Front shell of a toy robot's ready-built drive unit. 50,000 a year; must survive 0.75 m falls at 320 g. Datum: floor under the robot's middle, x forward, y left, z up, mm.

- Back cover: meets it at x -20, z 36 to 164; screws at y ±16, z 112.
- Sideways friction pins (4.84) at x -8: z 64/104 from y ±19.9, z 128/136 from y ±11.9.
- Side studs (4.84): x -1.7, z 56/88; x -16, z 64/80.
- Drive axles: x -8, z 48.
- Neck's cross axle: from above at x -8, down to z 156.
- Armour: 8 mm stud grids on x 10 and x 19.6; one pin at z 136.
- Inside: 20 mm speaker, z 80; gearbox lugs x -10, y ±15.5, z 56; the gearbox's motor cradles, out to y ±16.45, to be steadied at z 96; live plugs within y ±8, z 105.
- Lamps: both sides, x -13.9, z 112.6.
- Switch (y -5.2) and charging socket (y 5.6): underneath, astride the seam.

So many faces carry studs and holes that, at 50,000 a year, only moulding makes sense. It is ABS, like the bricks it grips, with 1.4 mm walls. It parts at the seam. A slide on each side forms the side holes, and one at the top the axle's socket.

A 1.4 mm wall cannot hold a friction pin. Each pin therefore passes a second wall, whose inner face lies 7 mm inside the outer one, and its lips snap behind that. Ribs tie these walls to the sides, except at the z 104 holes. There another wall stands behind the hole at about y 11.6, so that a long pin stops well short of the live plugs.

The front carries 46 hollow studs. The speaker sits on a ring 0.5 mm high behind a grille of small holes. Bosses with 1.7 to 1.8 mm pilot holes take the tapping screws of the cover and gearbox.

The part in FreeCAD (millimetres):

```python
"""Module front, drawn lying on its seam: here x is the height above the floor, y runs to the robot's right, and z runs forward from the seam at the brief's x -20."""

import math
import FreeCAD as App
import Part
from FreeCAD import Vector

PITCH = 8.0
PLAY = 0.1                      # off each side of a piece
DRAFT = 0.5
STUD_D, STUD_H, STUD_BORE = 4.84, 1.7, 3.0      # standard stud, 0.04 tight in its socket
SOCKET = 4.8
BEAM_W, BEAM_T = 7.4, 7.8
HOLE_D, CBORE_D, CBORE_H = 4.8, 6.2, 0.8        # standard pin hole
LAND = BEAM_T / 2 - CBORE_H     # from a beam's middle to the floor of its counterbore
CROSS_D, CROSS_RIB = 4.66, 1.8
LEAD, GRIP = 0.15, 2.9          # lead-in at a hole's mouth; the part of a cross hole that has no draft
DRIVE_X, DRIVE_Z = -8.0, 48.0
SEAM_X = -20.0
SHELL, SHELL_R = 1.4, 0.7       # the wall, and the radius in its hidden corners
MODULE_W, TOWER_W, NECK_W = 39.8, 23.8, 15.6
MODULE_Z, FACE_Z, STEP_Z, COVER_Z, TOWER_Z, NECK_Z = 36.0, 56.1, 108.0, 124.0, 154.0, 164.0
STEP_X = 10.0
FACE_X = 19.6
NECK_X = 12.0
FLANGE_T = 2.4
FRAME_X, REAR_X = -8.0, -24.0   # the columns of side pin holes: this part's, and the back cover's
FRAME_PINS, TOWER_PINS = (64.0, 104.0), (128.0, 136.0)
SIDE_STUD_X, SIDE_STUDS = -1.7, (56.0, 88.0)
BRACE_STUDS = (64.0, 80.0)
FACE_ROWS = (60.0, 68.0, 92.0, 100.0, 108.0, 116.0, 124.0, 148.0)
STEP_ROWS = [44.0 + PITCH * k for k in range(8)]
GRILLE_Z = 80.0
GRILLE_RINGS = ((2.8, 8, 1.2), (5.2, 12, 1.1), (7.7, 16, 1.0))   # radius, holes, diameter
CROSS_Z = 136.0
SLOT_Z, SLOT_X, SLOT_L, SLOT_W = 112.6, -13.9, 7.0, 3.0         # a lamp behind each: power on the right, charging on the left
VENT, DENT = (92.0, -15.8, 5.2, 2.4), (112.0, -8.0, 3.2, 2.0)   # in the right side: height, x, length and width
SCREW_Y, SCREW_Z = 16.0, (48.0, 112.0)
PILOT_D = 1.7
PILOT_L = 6.2
BOSS_D = 4.4
SEAT_T = 1.2
SPIGOT = 3.2
TIE_T, TIE_OFF = 1.7, 3.4                                       # ribs on both sides of a pin hole tie its second wall to the side
STOP_Z, STOP_T = FRAME_PINS[1] - 1.0, 1.5                       # lower edge and root of the wall that ends an upper frame hole
SPEAKER_D = 20.0
SPEAKER_RIM, SPEAKER_SEAT = 1.5, 0.5                            # its rim is glued on a ring that lifts it clear of the shell's round corners
SPEAKER_X = FACE_X - SHELL - SPEAKER_SEAT
PORT_Y = 5.6
PORT_W = 7.5
PORT_T = 2.5
SWITCH = (8.6, 3.7, 3.6)
LEVER = 1.5
SWITCH_Y, SWITCH_Z, SWITCH_TRAVEL = -5.2, MODULE_Z + 0.9, 2.0
MOTOR_FLAT = 15.1
MOTOR_Y = 7.6
MOTOR_BED = MOTOR_Y + MOTOR_FLAT / 2 + 0.1
STEADY_Z = 96.0
CASE_T = 1.2
LUG_X = -10.0
LUG_Y = 15.5
LUG_Z = 56.0
SLANT = math.tan(math.radians(DRAFT))
X = Vector(1, 0, 0)
Z = Vector(0, 0, 1)


def placed(shape, placement):
    shape.Placement = placement * shape.Placement
    return shape


def drafted(x0, x1, y0, y1, z0, z1):
    """A rectangular block drawn from z0 to z1, narrowing by the draft."""
    a, b, h = abs(x1 - x0) / 2, abs(y1 - y0) / 2, abs(z1 - z0)
    s = h * SLANT
    block = Part.makeWedge(-a, 0, -b, s - b, s - a, a, h, b, b - s, a - s)
    block.Placement = App.Placement(Vector((x0 + x1) / 2, (y0 + y1) / 2, z0), App.Rotation(X, 90 if z1 > z0 else -90))
    return block


def slab(x0, x1, y0, y1, z0, z1):
    return Part.makeBox(abs(x1 - x0), abs(y1 - y0), abs(z1 - z0), Vector(min(x0, x1), min(y0, y1), min(z0, z1)))


def turned(profile):
    """Corners (radius, z) revolved about z."""
    points = [Vector(r, 0, z) for r, z in profile]
    return Part.Face(Part.makePolygon([*points, points[0]])).revolve(Vector(0, 0, 0), Z, 360)


def peg(d, z0, z1):
    """A round boss or core of diameter d at z0, narrowing by the draft to z1."""
    return turned([(0, z0), (d / 2, z0), (d / 2 - abs(z1 - z0) * SLANT, z1), (0, z1)])


def rod(d, z0, z1):
    return Part.makeCylinder(d / 2, z1 - z0, Vector(0, 0, z0))


def across(x, y, z, side=1):
    """Lays a feature's z axis along +y or -y."""
    return App.Placement(Vector(x, y, z), App.Rotation(X, -90 * side))


def along(x, y, z):
    """Lays a feature's z axis along +x, and its x axis along +y."""
    return App.Placement(Vector(x, y, z), App.Rotation(Vector(1, 1, 1), 120))


def stud():
    r, bore, lead = STUD_D / 2, STUD_BORE / 2, 0.15
    return turned([(bore, 0), (r, 0), (r, STUD_H - lead), (r - lead, STUD_H), (bore, STUD_H)])


def half_hole(depth=BEAM_T / 2, reach=1.0):
    """A pin hole from the counterbored face of a beam that lies about z = 0, to a depth."""
    face = BEAM_T / 2
    return turned([(0, face - depth), (HOLE_D / 2, face - depth), (HOLE_D / 2, LAND - LEAD), (HOLE_D / 2 + LEAD, LAND), (CBORE_D / 2, LAND),
                   (CBORE_D / 2 + 0.04, face), (CBORE_D / 2 + 0.04 + reach * SLANT, face + reach), (0, face + reach)])


def cross(rib, d, z):
    h = rib / 2
    tip = math.sqrt((d / 2) ** 2 - h ** 2)
    edges = []
    for c, s in ((1, 0), (0, 1), (-1, 0), (0, -1)):
        a, b, m, e, f = [Vector(c * x - s * y, s * x + c * y, z) for x, y in ((tip, -h), (d / 2, 0), (tip, h), (h, h), (h, tip))]
        edges += [Part.Arc(a, b, m).toShape(), Part.makeLine(m, e), Part.makeLine(e, f)]
    return Part.Wire(edges)


def cross_socket(floor, mouth):
    """A cross hole that grips at its floor and opens by the draft toward its mouth."""
    knee = floor + math.copysign(GRIP, mouth - floor)
    flare = 2.4 * abs(mouth - knee) * SLANT
    sections = [cross(CROSS_RIB + more, CROSS_D + more, z) for z, more in ((floor, 0), (knee, 0), (mouth, flare))]
    return Part.makeLoft(sections, True, True)


def depth(x):
    return abs(x - SEAM_X)


def inner_wall(z0, z1, width, top, bottom, side):
    """The second wall that a side pin snaps behind, drawn from the roof down."""
    y, spread = width / 2 + PLAY - PITCH / 2 - LAND, (top - bottom - PITCH / 2) * SLANT
    return drafted(z0, z1, side * (y - spread), side * (y + 1.3 + spread), top, bottom)


def tray(x0, x1, y0, y1, height, radius):
    """A drafted block; as a room under a wall, it has round corners."""
    block = drafted(x0, x1, y0, y1, 0, height)
    if radius:
        block = block.makeFillet(radius, [e for e in block.Edges if e.CenterOfMass.z > 1])
    return block


def front_body(inset):
    trays = [tray(z0 + inset, z1 - inset, inset - width / 2, width / 2 - inset, depth(x) - inset, SHELL_R if inset else 0)
             for z0, z1, width, x in ((MODULE_Z, STEP_Z, MODULE_W, STEP_X), (FACE_Z, TOWER_Z, TOWER_W, FACE_X), (TOWER_Z - PITCH, NECK_Z, NECK_W, NECK_X))]
    return trays[0].fuse(trays[1]).fuse(trays[2]).removeSplitter()


def side_slot(z, x, length, width, inner, side):
    return slab(z - length / 2, z + length / 2, side * inner, side * 40, depth(x) - width / 2, depth(x) + width / 2)


def front_side_cores(side):
    """What a side slide forms: pin holes, stud holes, the drive's hole and the slots."""
    wide, narrow = side * (MODULE_W / 2 + PLAY - PITCH / 2), side * (TOWER_W / 2 + PLAY - PITCH / 2)
    cores = [placed(half_hole(BEAM_T - 0.4, 20), across(z, y, depth(FRAME_X), side))
             for y, heights in ((wide, FRAME_PINS), (narrow, TOWER_PINS)) for z in heights]
    cores += [placed(rod(SOCKET, 2.2, 24), across(z, wide, depth(x), side))
              for x, heights in ((SIDE_STUD_X, SIDE_STUDS), (REAR_X + PITCH, BRACE_STUDS)) for z in heights]
    cores.append(placed(rod(CBORE_D, 2.2, 24), across(DRIVE_Z, wide, depth(DRIVE_X), side)))
    cores.append(side_slot(SLOT_Z, SLOT_X, SLOT_L, SLOT_W, TOWER_W / 2 - SHELL - 0.3, side))
    if side > 0:
        cores += [side_slot(*VENT, MODULE_W / 2 - SHELL - 0.3, side), side_slot(*DENT, TOWER_W / 2 - 0.4, side)]
    return cores


def neck_cores():
    """The blind socket for the neck's axle, and the pocket that cores out its boss"""
    floor, socket = NECK_Z - PITCH, depth(FRAME_X)
    return [placed(cross_socket(floor, NECK_Z + 20), along(0, 0, socket)),
            placed(drafted(-2.55, 2.55, socket + 3.7, depth(NECK_X) - SHELL - 0.1, NECK_Z + 20, floor), along(0, 0, 0))]


def underside_rooms(hand):
    """Each half's share of the openings for the socket and the switch. hand: 1 if the piece's y is the robot's."""
    port, switch, stroke = hand * PORT_Y, hand * SWITCH_Y, (LEVER + SWITCH_TRAVEL) / 2 + 0.3
    return [slab(MODULE_Z - 1, MODULE_Z + SHELL + 0.5, port - PORT_W / 2 - 0.05, port + PORT_W / 2 + 0.05, -1, PORT_T / 2 + 0.05),
            slab(MODULE_Z - 1, MODULE_Z + SHELL, switch - stroke, switch + stroke, -1, LEVER / 2 + 0.2),
            slab(SWITCH_Z, MODULE_Z + SHELL + 0.1, switch - SWITCH[0] / 2 - 0.05, switch + SWITCH[0] / 2 + 0.05, -1, SWITCH[1] / 2 + 0.05)]


step, face, pins = depth(STEP_X), depth(FACE_X), depth(FRAME_X) - PITCH / 2
p = front_body(0).fuse(slab(STEP_Z - 0.5, COVER_Z, -MODULE_W / 2, MODULE_W / 2, 0, FLANGE_T)).removeSplitter()
p = p.cut(front_body(SHELL))

# inside: second walls for the pins, tied to the sides on both sides of each hole but the upper frame holes; the neck's boss, the speaker's ribs and seat,
# ribs that steady the motors, and screw bosses
reach = TIE_OFF + TIE_T / 2
for z0, z1, width, top, ties in ((FRAME_PINS[0] - reach, FRAME_PINS[0] + reach, MODULE_W, step, (FRAME_PINS[0] - TIE_OFF, FRAME_PINS[0] + TIE_OFF)),
                                 (FRAME_PINS[1] - 3.2, STEP_Z - 0.6, MODULE_W, step, ()),
                                 (TOWER_PINS[0] - reach, TOWER_PINS[1] + reach, TOWER_W, face, (TOWER_PINS[0] - TIE_OFF, sum(TOWER_PINS) / 2, TOWER_PINS[1] + TIE_OFF))):
    walls = []
    for side in (1, -1):
        walls.append(inner_wall(z0, z1, width, top - 1, pins, side))
        walls += [drafted(z - TIE_T / 2, z + TIE_T / 2, side * (width / 2 - 6.4), side * (width / 2 - 0.7), top - 1, pins) for z in ties]
    p = p.fuse(walls).removeSplitter()

# the tower's sides run on down behind the upper frame holes, and keep long pins and axles from the motors' plugs
inside = TOWER_W / 2 - SHELL - (step - 1) * SLANT
p = p.fuse([drafted(STOP_Z, STEP_Z - 0.6, side * inside, side * (inside + STOP_T), step - 1, pins) for side in (1, -1)]).removeSplitter()
p = p.fuse(drafted(NECK_Z - PITCH - SHELL - 0.1, NECK_Z - 0.7, -BEAM_T / 2, BEAM_T / 2, depth(NECK_X) - 1, pins)).removeSplitter()

ribs = [slab(x - 0.65, x + 0.65, -6, 6, face - 4, face - 1) for x in (GRILLE_Z - SPEAKER_D / 2 - 0.8, GRILLE_Z + SPEAKER_D / 2 + 0.8)]
r0, r1 = SPEAKER_D / 2 - SPEAKER_RIM, SPEAKER_D / 2 + 0.5
seat = turned([(r0, depth(SPEAKER_X)), (r1, depth(SPEAKER_X)), (r1, face - 1), (r0, face - 1)])
p = p.fuse(ribs).removeSplitter()
p = p.fuse(seat.translated(Vector(GRILLE_Z, 0, 0))).removeSplitter()

for side in (1, -1):
    lug = Vector(LUG_Z, side * LUG_Y, 0)
    screw = Vector(SCREW_Z[1], side * SCREW_Y, 0)
    # the lug's seam lies inside its rib, so that its side stays one face
    boss = placed(peg(BOSS_D + 0.2, step - 1, depth(LUG_X)), App.Placement(lug, App.Rotation(Z, 90 * side)))
    p = p.fuse([boss,
                drafted(-1.6, 1.6, side * 1.2, side * (MODULE_W / 2 - LUG_Y - 0.6), step - 1, depth(LUG_X)).translated(lug),
                drafted(STEADY_Z - 0.6, STEADY_Z + 0.6, side * (MOTOR_BED + CASE_T + 0.1), side * (MODULE_W / 2 - 0.6), step - 1, depth(LUG_X)),
                peg(BOSS_D, 0, -SPIGOT).translated(screw)]).removeSplitter()
    p = p.cut([peg(PILOT_D + 0.1, depth(LUG_X), depth(LUG_X) + PILOT_L).translated(lug),
               peg(2.8, step, depth(LUG_X) + PILOT_L + SEAT_T).translated(lug),
               rod(PILOT_D, -SPIGOT, FLANGE_T).translated(screw)])
    p = p.cut(front_side_cores(side))
p = p.cut([*neck_cores(), *underside_rooms(-1)])

# the face: hollow studs, the chest cross's pin hole and the speaker's grille
places = [Vector(z, y, face) for z in FACE_ROWS for y in (-PITCH, 0, PITCH)]
places += [Vector(z, k * PITCH, step) for z in STEP_ROWS for k in range(-2, 3) if z < FACE_Z or abs(k * PITCH) > TOWER_W / 2]
p = p.fuse([stud().translated(place) for place in places]).removeSplitter()

chest = Vector(CROSS_Z, 0, face + PLAY - PITCH / 2)
p = p.fuse(peg(BEAM_W, LAND, -LAND).translated(chest)).removeSplitter()
p = p.cut(half_hole(BEAM_T).translated(chest))

length = 2 * SHELL + 0.2
grille = [Part.makeCylinder(0.75, length, Vector(GRILLE_Z, 0, face - length / 2))]
for radius, count, d in GRILLE_RINGS:
    for k in range(count):
        angle = 2 * math.pi * k / count
        grille.append(Part.makeCylinder(d / 2, length, Vector(GRILLE_Z + radius * math.cos(angle), radius * math.sin(angle), face - length / 2)))
p = p.cut(grille).removeSplitter()

result = p
Part.show(result)
```
